This piston and its rod pull two gripper fingers closed and push them open. x runs forward from the housing's rear face, with the fingers open.

The bore is 16 mm. The piston's rear face stands at x = 11.15 and travels 2.84 back, onto a rubber ring on the end cap; a 7.5 mm stud stands 0.8 mm proud of that ring. From x = 20.73 to 34.43 a second piston slides on the rod, with a 7.5 mm bore and a 7.5 x 1.5 O-ring inside. The rod end carries a 2.47 mm cross pin at x = 42.84 with a roller 3.96 x 4. Two finger arms, 3.8 mm across the pair, hook over it and reach 4.4 mm behind the pin axis.

It also carries a 13 x 1.5 O-ring, a switch magnet 14.5 x 7.5 x 2.5 and a rubber ring 12 x 6.5 x 1.5. Loads: 121 N pushing, 95 N pulling. The switches sit outside the bore.

Head and rod are one turned piece, so they stay concentric in two bores at once. I choose 303 stainless: it turns freely, takes a ground seal surface without plating, and does not shield the magnet from the switches.

The rod runs at 7.45 mm. Its front 9.3 mm is reduced to 6.8, so the slot and pin hole pass through the O-ring without cutting it; a 15° cone then lifts the ring onto the land. The slot is 4.2 mm wide and 9 deep, which leaves 1.3 mm behind the arms. Beside the pin hole about 3.6 mm² of metal remains in the two cheeks, so 95 N gives 26 MPa.

The magnet slides up to the 5.5 mm thick head, and the rubber ring, buttoned into a 6.5 mm groove, keeps it there. An 8 mm recess clears the cap's stud. A 4 mm blind core lightens the rod and stops about 3 mm short of the slot, so no air leaks through.

The part in CadQuery (millimetres):

```python
"""Inner piston. Z runs forward along the rod from the head's rear face, which stands at x = 11.15 with the fingers open."""

from math import cos, radians, sin, tan
import cadquery as cq

DRILL_POINT = 140
EDGE = 0.3  # edge break and lead-in
BODY_L = 44.6
BORE = 16
PIVOT_Z = 8
PIVOT_X = BODY_L - 3.9
OPEN_ANGLE = 15
HEEL_X = -2.9
HEEL_Z = 4.5
ROLLER_D = 4.6


def pin_x(angle):
    """Where the centre pin stands when each finger is that far out."""
    return PIVOT_X + PIVOT_Z * tan(radians(angle))


def on_finger(x, z, angle=OPEN_ANGLE):
    """A point of the upper finger, from the rear face and from the bore's axis."""
    a = radians(angle)
    return PIVOT_X + x * cos(a) - z * sin(a), PIVOT_Z + x * sin(a) + z * cos(a)


PIN_X = pin_x(OPEN_ANGLE)
ROLLER_X, ROLLER_Z = on_finger(HEEL_X, HEEL_Z)
ROD_END_D, ROD_NOSE, ROD_EDGE, ROD_SLOT_W, ROD_SLOT_DEPTH = 6.8, 3.3, 0.3, 4.2, 9
ROD_BORE, ROD_END_L, ROD_CONE = 7.5, ROD_SLOT_DEPTH + 0.3, 15
ROD_D = ROD_BORE - 0.05
ROD_CONE_L = (ROD_D - ROD_END_D) / 2 / tan(radians(ROD_CONE))
PIN_HOLE = 2.5
PIN_SINK = 3.1
PISTON_D = BORE - 0.08
SEAL_GROOVE_D = 13.45
SEAL_GROOVE_W = 2
OUTER_L = 13.7
HEAD_T, HEAD_RECESS_D, HEAD_RECESS_DEPTH = 5.5, 8, 3.5  # the recess clears the cap's stud
CORE_D, CORE_DEPTH = 4, 22  # a blind bore lightens the rod
INNER_SEAL_AT = (HEAD_T - SEAL_GROOVE_W) / 2
MAGNET_T = 2.5
BUMPER_BORE = 6.5
BUMPER_T = 1.5
BUMPER_GAP = 0.08  # taken up by the play of pins and rollers at full opening
OUTER_X = ROLLER_X - ROLLER_D / 2 - OUTER_L
INNER_X = OUTER_X - BUMPER_GAP - BUMPER_T - MAGNET_T - HEAD_T
PIN_AT = PIN_X - INNER_X
INNER_L = PIN_AT + ROD_NOSE


def point_length(d):
    return d / 2 / tan(radians(DRILL_POINT / 2))


def drilled(d, depth):
    """The room of a drilled hole, from z = 0 down."""
    return (
        cq.Workplane("XZ")
        .polyline([(0, 0), (0, -depth - point_length(d)), (d / 2, -depth), (d / 2, 0)])
        .close()
        .revolve(360, (0, 0), (0, 1))
    )


def sunk_bore(d, mouth, length):
    """The room of a through hole along Z, countersunk at both ends."""
    end, sink = length / 2, (mouth - d) / 2
    return (
        cq.Workplane("XZ")
        .polyline([(0, -end), (mouth / 2, -end), (d / 2, sink - end), (d / 2, end - sink), (mouth / 2, end), (0, end)])
        .close()
        .revolve(360, (0, 0), (0, 1))
    )


def band(inner_d, outer_d, at, width):
    """The room of a ring groove round Z."""
    return cq.Workplane("XY", origin=(0, 0, at)).circle(outer_d / 2).circle(inner_d / 2).extrude(width)


step = INNER_L - ROD_END_L
head = cq.Workplane("XY").circle(PISTON_D / 2).extrude(HEAD_T).edges("%CIRCLE").chamfer(EDGE)
rod = (
    cq.Workplane("XZ")
    .polyline([(0, 0), (ROD_D / 2, 0), (ROD_D / 2, step - ROD_CONE_L), (ROD_END_D / 2, step),
               (ROD_END_D / 2, INNER_L), (0, INNER_L)])
    .close()
    .revolve(360, (0, 0), (0, 1))
    .faces(">Z").edges().chamfer(ROD_EDGE)
)
piston = head.union(rod)

# Recess and core, and grooves for the seal and the bumper
piston = (
    piston
    .cut(cq.Workplane("XY").circle(HEAD_RECESS_D / 2).extrude(HEAD_RECESS_DEPTH))
    .cut(drilled(CORE_D, CORE_DEPTH).rotate((0, 0, 0), (1, 0, 0), 180))
    .cut(band(SEAL_GROOVE_D, BORE, INNER_SEAL_AT, SEAL_GROOVE_W))
    .cut(band(BUMPER_BORE, BORE, HEAD_T + MAGNET_T, BUMPER_T))
)

# Slot for the finger arms, and the hole for the centre pin
slot = (
    cq.Workplane("XY", origin=(0, 0, INNER_L - ROD_SLOT_DEPTH))
    .box(BORE, ROD_SLOT_W, ROD_SLOT_DEPTH, centered=(True, True, False))
)
pin_hole = (
    sunk_bore(PIN_HOLE, PIN_SINK + 2 * EDGE, ROD_END_D + 2 * EDGE)
    .rotate((0, 0, 0), (1, 0, 0), 90)
    .translate((0, 0, PIN_AT))
)

result = piston.cut(slot).cut(pin_hole)
```
